One part carries the replaceable brush of a welder's hammer, braces the frame and shields the hand. Datum: the middle of the brush's flat back; up is toward the hammer head.

- Brush block: 117.5 to 119 × 22.2 mm, 16.5 mm high at its ends. Bristles start 54 mm from the middle.
- Steel head: flat end, 14 mm across, fixed behind, 52 mm up.
- Steel handle rod, 8 mm: fixed behind, 9 mm down. At 80 mm down it runs 21 mm behind. The grip below it is 36 mm across.
- Spring: two coils, 6.4 mm inside and 10 mm outside, on a cross axis 71 mm down and 5.2 mm in front. Its 1.8 mm tails pass to the rear 7.25 mm either side of centre and need a bearing 62 mm down. It pushes the block up and back with 43 N.
- Brushing load: 50 N.
- 50,000 a year, at low cost.

Separate brackets, pins and shields would each need joining. A progressive die makes all of them from one strip of 1.5 mm DC01, which bends tightly and welds well.

The strip forms a channel 22.6 mm wide inside, so the block has 0.4 mm of side play. At the top a lip hooks over the block at 32° and laps it by 4.4 mm, just short of the bristles. The slope turns the spring's upward push into pressure on the floor.

Two stops are lanced from the floor, 2.2 mm below a 117.5 mm block, so a 119 mm one still fits. They lean back 6° to let its heel swing past. The spring's tails go through their openings and bear on their bends.

The ends of the flanges turn in as tongues that carry the coils. They are shut after the spring is in.

Below, the strip bends 72° into a guard 37 mm wide, slotted for the rod. Two ribs stiffen the back and leave the rod's weld spot flat.

The part in CadQuery (millimetres):

```python
"""Holder.

The origin is on the back of the channel's floor, 1.5 mm behind the datum; y is up and z points to the bristles.
Only SEAT_Z and KINK_Z are heights from the hammer's lower end.
"""

from math import asin, atan2, cos, degrees, hypot, radians, sin, sqrt, tan
import cadquery as cq

SEAT_Z = 218.5  # middle of the brush
KINK_Z = 209.5  # where the shank touches the holder
SHANK_D = 8
SHANK_R = 10  # the tightest bend that the rod bears
SHANK_X, KINK_ANGLE, LEAN = 14, 42, 5.5
BLOCK_L, BLOCK_W = 117.5, 22.2
BLOCK_MID = 22.5
BLOCK_END = 16.5
BLOCK_EDGE = 1
BLOCK_DRAFT, BLOCK_CHAMFER = 1, 0.6  # the chamfer clears the channel's corners
SHEET, FLANGE_R, BEND_R = 1.5, 0.75, 1.5
TIGHT_K = 0.38  # where the neutral layer lies in a tight bend
SIDE_PLAY = 0.2  # beside the block
FLANGE_H, FLANGE_RISE = 9, 5  # the flange's edge rises to the ear over this length
EAR_LOW, EAR_HIGH, EAR_L, EAR_R, EAR_ANGLE = 4, 10.5, 6, 0.75, 25  # ears: heights at their fold, length, tip, and how far they are pinched in
HOOK_R, HOOK_ANGLE, HOOK_TIP, HOOK_CORNER = 6, 32, 9, 3  # the tip reaches 4.4 over the block, close to the first tufts
HOOK_SEAT = 1  # the block bears this far along the hook's slope
GUARD_FOOT, GUARD_R, GUARD_ANGLE, GUARD_D = 70, 3.5, 72, 37
GUARD_SLOT = (SHANK_D + 2.6, SHANK_D + 0.6)  # the shank passes aslant
RIB_H, RIB_W = 2, 2.5
RIBS = ((20.5, 40), (-43, 44))  # middle and length of each crest
STOP_GAP, STOP_H, STOP_W, STOP_X = 2.2, 8, 3.5, 7.25
STOP_ANGLE = 84  # they lean away from the block, so that the longest refill's heel swings past them
TONGUE_L, TONGUE_NECK, TONGUE_R = 5.5, 1.5, 1.5  # they reach into the coils and bear their top from inside
CLIP_WIRE = 1.8
COIL_R = 4.1
COIL_GAP = 0.2
LEG_SLOPE = 32


def polar(length, angle):
    return cq.Vector(length * cos(radians(angle)), length * sin(radians(angle)))


def arc(centre, radius, start, end):
    """Middle and end of an arc, for threePointArc."""
    return centre + polar(radius, (start + end) / 2), centre + polar(radius, end)


KINK = cq.Vector(SHANK_D / 2 + SHANK_R - SHANK_R / cos(radians(KINK_ANGLE)), 0)
KINK_LEG = (SHANK_X - KINK.x) / sin(radians(KINK_ANGLE))
WAIST = KINK + polar(KINK_LEG, KINK_ANGLE - 90)
FACE_R = (BLOCK_L**2 / 4 + (BLOCK_MID - BLOCK_END) ** 2) / (2 * (BLOCK_MID - BLOCK_END))


def face_height(y, under=0):
    return BLOCK_MID - FACE_R + sqrt((FACE_R - under) ** 2 - y**2)


CORNER_Y = BLOCK_L / 2 - BLOCK_EDGE - (BLOCK_END - BLOCK_EDGE - BLOCK_CHAMFER) * tan(radians(BLOCK_DRAFT))
CORNER_Z = SHEET + face_height(CORNER_Y, BLOCK_EDGE)
HOOK = cq.Vector(CORNER_Y, CORNER_Z) - polar(HOOK_R - BLOCK_EDGE, HOOK_ANGLE) - polar(HOOK_SEAT, 90 + HOOK_ANGLE)  # centre of the hook's curve
LIP_Y = HOOK.x + HOOK_R - BEND_R
COIL_Z = SHEET + COIL_GAP + CLIP_WIRE / 2 + COIL_R
COIL_Y = -CORNER_Y - (CORNER_Z - COIL_Z) * tan(radians(LEG_SLOPE)) - (COIL_R + CLIP_WIRE / 2 + BLOCK_EDGE) / cos(radians(LEG_SLOPE))
STOP_ROOT = cq.Vector(FLANGE_R - STOP_GAP - BLOCK_L / 2, SHEET + FLANGE_R)  # centre of that bend
STOP_FLAT = (FLANGE_R + TIGHT_K * SHEET) * radians(STOP_ANGLE) + STOP_H - STOP_ROOT.y
FLOOR_W = BLOCK_W + 2 * (SIDE_PLAY - FLANGE_R)
FLANGE_X, FLANGE_ROOT = FLOOR_W / 2 + FLANGE_R, SHEET + FLANGE_R
EAR_Y, TONGUE_LOW = LIP_Y + BEND_R + SHEET / 2, 2 * COIL_Z - FLANGE_H
TONGUE_Y = COIL_Y + sqrt((COIL_R - CLIP_WIRE / 2) ** 2 - (FLANGE_H - COIL_Z) ** 2) + FLANGE_R
FLANGE_FOOT = TONGUE_Y + SHEET
FLANGE = [(LIP_Y, FLANGE_ROOT, 0), (EAR_Y, EAR_LOW, 0), (EAR_Y, EAR_HIGH, 0), (EAR_Y - FLANGE_RISE, FLANGE_H, EAR_R), (TONGUE_Y, FLANGE_H, 0), (TONGUE_Y, FLANGE_ROOT, 0)]
EAR = [(0, EAR_LOW, 0), (EAR_L, FLANGE_H, EAR_R), (0, EAR_HIGH, 0)]
TONGUE = [(0, FLANGE_ROOT, 0), (TONGUE_NECK, TONGUE_LOW, FLANGE_R), (TONGUE_L, TONGUE_LOW, TONGUE_R), (TONGUE_L, FLANGE_H, TONGUE_R), (0, FLANGE_H, 0)]
GUARD_ROOT = cq.Vector(GUARD_R, SEAT_Z - GUARD_FOOT - KINK_Z) + polar(GUARD_R + SHEET / 2, 180 + GUARD_ANGLE)
GUARD_L = (WAIST - GUARD_ROOT).dot(polar(1, LEAN)) / sin(radians(GUARD_ANGLE - LEAN))
GUARD_FLARE = degrees(asin(GUARD_D / 2 / hypot(FLOOR_W / 2, GUARD_L)) - atan2(FLOOR_W / 2, GUARD_L))


def flange_plate(corners):
    """Sheet of that outline, in the plane of a flange."""
    plate = (
        cq.Workplane("YZ", origin=(FLANGE_X, 0, 0))
        .polyline([(y, z) for y, z, _ in corners])
        .close()
        .extrude(SHEET)
    )
    for y, z, radius in corners:
        if radius:
            corner = cq.selectors.NearestToPointSelector((FLANGE_X + SHEET / 2, y, z))
            plate = plate.edges(corner).fillet(radius)
    return plate


def flange_end(corners, y, way, angle, radius):
    """What runs on from a flange at y, toward the head (way 1) or the hand (-1), and is bent inward."""
    plate = flange_plate([(y + way * along, z, r) for along, z, r in corners])
    low, high = corners[0][1], corners[-1][1]
    x = FLANGE_X - radius
    bend = (
        cq.Workplane("XZ", origin=(x, y, 0))
        .moveTo(radius + SHEET / 2, (low + high) / 2)
        .rect(SHEET, high - low)
        .revolve(angle, (0, 0, 0), (0, way, 0))
    )
    return bend.union(plate.rotate((x, y, 0), (x, y, way), angle))


def holder_body():
    """The holder without its tongues."""
    # floor, lip, hook and the guard's bend
    bend = cq.Vector(LIP_Y, SHEET + BEND_R)
    neck = cq.Vector(-GUARD_FOOT, -GUARD_R)
    neck_end = 90 + GUARD_ANGLE
    hook_outside = HOOK + polar(HOOK_R + SHEET, HOOK_ANGLE)
    hook_inside = HOOK + polar(HOOK_R, HOOK_ANGLE)
    tip = polar(HOOK_TIP, 90 + HOOK_ANGLE)
    body = (
        cq.Workplane("YZ")
        .moveTo(-GUARD_FOOT, 0)
        .lineTo(LIP_Y, 0)
        .threePointArc(*arc(bend, BEND_R + SHEET, -90, 0))
        .lineTo(LIP_Y + BEND_R + SHEET, HOOK.y)
        .threePointArc(*arc(HOOK, HOOK_R + SHEET, 0, HOOK_ANGLE))
        .polyline([hook_outside + tip, hook_inside + tip, hook_inside], includeCurrent=True)
        .threePointArc(*arc(HOOK, HOOK_R, HOOK_ANGLE, 0))
        .lineTo(LIP_Y + BEND_R, SHEET + BEND_R)
        .threePointArc(*arc(bend, BEND_R, 0, -90))
        .lineTo(-GUARD_FOOT, SHEET)
        .threePointArc(*arc(neck, GUARD_R + SHEET, 90, neck_end))
        .polyline([neck + polar(GUARD_R, neck_end)], includeCurrent=True)
        .threePointArc(*arc(neck, GUARD_R, neck_end, 90))
        .close()
        .extrude(FLOOR_W / 2, both=True)
    )
    body = body.faces(">Z").edges("not |X").fillet(HOOK_CORNER)

    # guard
    root = neck + polar(GUARD_R + SHEET / 2, neck_end)
    slope = radians(180 + GUARD_ANGLE)
    touch = cq.Vector(0, GUARD_L) + polar(GUARD_D / 2, -GUARD_FLARE)
    dip = sqrt(GUARD_D**2 / 4 - GUARD_L**2)  # the round reaches a little into the bend
    guard = (
        cq.Workplane(cq.Plane((0, root.x, root.y), (1, 0, 0), (0, -sin(slope), cos(slope))))
        .moveTo(-FLOOR_W / 2, 0)
        .lineTo(-dip, 0)
        .threePointArc((0, GUARD_L - GUARD_D / 2), (dip, 0))
        .lineTo(FLOOR_W / 2, 0)
        .lineTo(touch.x, touch.y)
        .threePointArc((0, GUARD_L + GUARD_D / 2), (-touch.x, touch.y))
        .close()
        .moveTo(0, GUARD_L)
        .slot2D(*GUARD_SLOT, 90)
        .extrude(SHEET / 2, both=True)
    )
    body = body.union(guard)

    for middle, length in RIBS:  # ribs, pressed out of the back
        rib = (
            cq.Workplane("XY", origin=(0, middle, 0))
            .slot2D(length + 2 * RIB_H, RIB_W + 2 * RIB_H, 90)
            .extrude(-RIB_H, taper=45)
        )
        body = body.union(rib).cut(rib.translate((0, 0, SHEET)))

    # the stops' openings
    openings = (
        cq.Workplane("XY")
        .pushPoints([(x, STOP_ROOT.x - STOP_FLAT / 2) for x in (-STOP_X, STOP_X)])
        .box(STOP_W, STOP_FLAT, 2 * SHEET)
    )
    body = body.cut(openings)

    # stop
    stop_end = 270 - STOP_ANGLE
    stop_outside = STOP_ROOT + polar(FLANGE_R + SHEET, stop_end)
    stop_inside = STOP_ROOT + polar(FLANGE_R, stop_end)
    rise = polar(STOP_H - STOP_ROOT.y, 180 - STOP_ANGLE)
    stop = (
        cq.Workplane("YZ", origin=(STOP_X, 0, 0))
        .moveTo(STOP_ROOT.x, 0)
        .threePointArc(*arc(STOP_ROOT, FLANGE_R + SHEET, 270, stop_end))
        .polyline([stop_outside + rise, stop_inside + rise, stop_inside], includeCurrent=True)
        .threePointArc(*arc(STOP_ROOT, FLANGE_R, stop_end, 270))
        .close()
        .extrude(STOP_W / 2, both=True)
    )

    # flange
    fold = cq.Vector(FLOOR_W / 2, FLANGE_ROOT)
    flange = (
        cq.Workplane("XZ", origin=(0, LIP_Y, 0))
        .moveTo(FLOOR_W / 2, 0)
        .threePointArc(*arc(fold, FLANGE_R + SHEET, -90, 0))
        .lineTo(FLANGE_X, FLANGE_ROOT)
        .threePointArc(*arc(fold, FLANGE_R, 0, -90))
        .close()
        .extrude(LIP_Y - FLANGE_FOOT)
        .union(flange_plate(FLANGE))
        .union(flange_end(EAR, EAR_Y, 1, EAR_ANGLE, BEND_R))  # the corner is notched, and its ear folded behind the lip
    )

    for part in (stop, flange):
        body = body.union(part).union(part.mirror("YZ"))
    return body


tongue = flange_end(TONGUE, TONGUE_Y, -1, 90, FLANGE_R)
result = holder_body().union(tongue).union(tongue.mirror("YZ"))
```
